The nose of a 1.45 kg indoor rover rests on one free-swivelling wheel. Please design the fork that carries it.

Datum: the swivel axis, at the middle height of the bridge above; z up.

- Floor: z = −29.6.
- Wheel: 18 mm across, 7 mm wide, on a 3 mm steel pin 12 mm long that stays fixed in the fork.
- Lower swivel bearing: its inner ring ends at z = −4.9, with a 4 mm bore and a 5.6 mm face. The outer ring's flange, 10.3 mm across, ends at the same height and stands still.
- A shoulder screw comes down through the bearings. Below its 4 mm shoulder it has an M3 thread that ends 7 mm down.
- A radius of 30 mm round the axis is free.

The wheel carries 6 N standing and about 20 N in knocks. It must swing round by itself whenever the robot changes direction; the bearings resist with about 1 N mm. One a year.

Self-steering sets the trail. With the wheel 12 mm behind the swivel, a side friction of 0.25 gives 6 × 0.25 × 12 = 18 N mm, far above the bearings' 1 N mm. The wheel's front edge is then still 3 mm behind the axis, so the screw has solid material round it.

A 5.6 mm collar, 0.5 mm high, bears on the inner ring alone and keeps the fork off the standing flange. The screw's hole is 2.5 mm, tapped M3 and 9.5 mm deep.

The axle sits 20.6 mm below the datum, which puts the 9 mm wheel radius on the floor. Cheeks of 2.2 mm leave 0.3 mm beside the wheel and make the fork 12 mm wide, as long as the pin. In a 20 N knock the pin presses with 20 / (2 × 2.2 × 3) = 1.5 MPa. The pin's bore is 3.1 mm, with room for glue.

PA12 powder printing suits one tough piece with a deep wheel slot.

The part in FreeCAD (millimetres):

```python
"""Castor fork. Origin in the middle of the bridge; its collar bears on the lower bearing's inner ring"""

import FreeCAD as App
import Part
from FreeCAD import Vector

PITCH = 8
BEAM_T = 7.8
TYRE_D = 43.2
AXIS_Z = TYRE_D / 2
CASTOR_D = 18
CASTOR_W = 7
CASTOR_TRAIL = 12
CASTOR_BORE = 3.1
CASTOR_CHEEK = 2.2
CASTOR_CELL = (0, 13, 1)
BEARING_FLANGE = (10.3, 1)
BEARING_LAND = 5.6
SHOULDER_THREAD = (3, 7)
SHOULDER_CORE = 2.5
X, Z = Vector(1, 0, 0), Vector(0, 0, 1)

CASTOR_DROP = AXIS_Z + CASTOR_CELL[2] * PITCH - CASTOR_D / 2
SWIVEL_FACE = BEAM_T / 2 + BEARING_FLANGE[1]

top, gap = -SWIVEL_FACE - 0.5, CASTOR_W / 2 + 0.3
y, z = -CASTOR_TRAIL, -CASTOR_DROP
half = gap + CASTOR_CHEEK

corners = [(4.5, top), (4.5, z + 3), (y + 2, z - 4), (y - 4, z - 4), (y - 4, z + 4), (-9, top)]
outline = Part.makePolygon([Vector(-half, *c) for c in [*corners, corners[0]]])
fork = Part.Face(outline).extrude(X * (2 * half))
# the edges that run across the fork
fork = fork.makeFillet(2, [e for e in fork.Edges if abs(e.CenterOfMass.x) < 1e-6])

wheel = Part.makeCylinder(CASTOR_D / 2 + 1, 2 * gap, Vector(gap, y, z), -X)
fork = fork.cut(wheel).removeSplitter()

collar = Part.makeCylinder(BEARING_LAND / 2, -SWIVEL_FACE - top, Vector(0, 0, top), Z)
fork = fork.fuse(collar)

depth = SHOULDER_THREAD[1] + 2.5
thread = Part.makeCylinder(SHOULDER_CORE / 2, depth, Vector(0, 0, -SWIVEL_FACE - depth), Z)  # tapped M3
bore = Part.makeCylinder(CASTOR_BORE / 2, 20, Vector(-10, y, z), X)

result = fork.cut(thread).cut(bore)
Part.show(result)
```
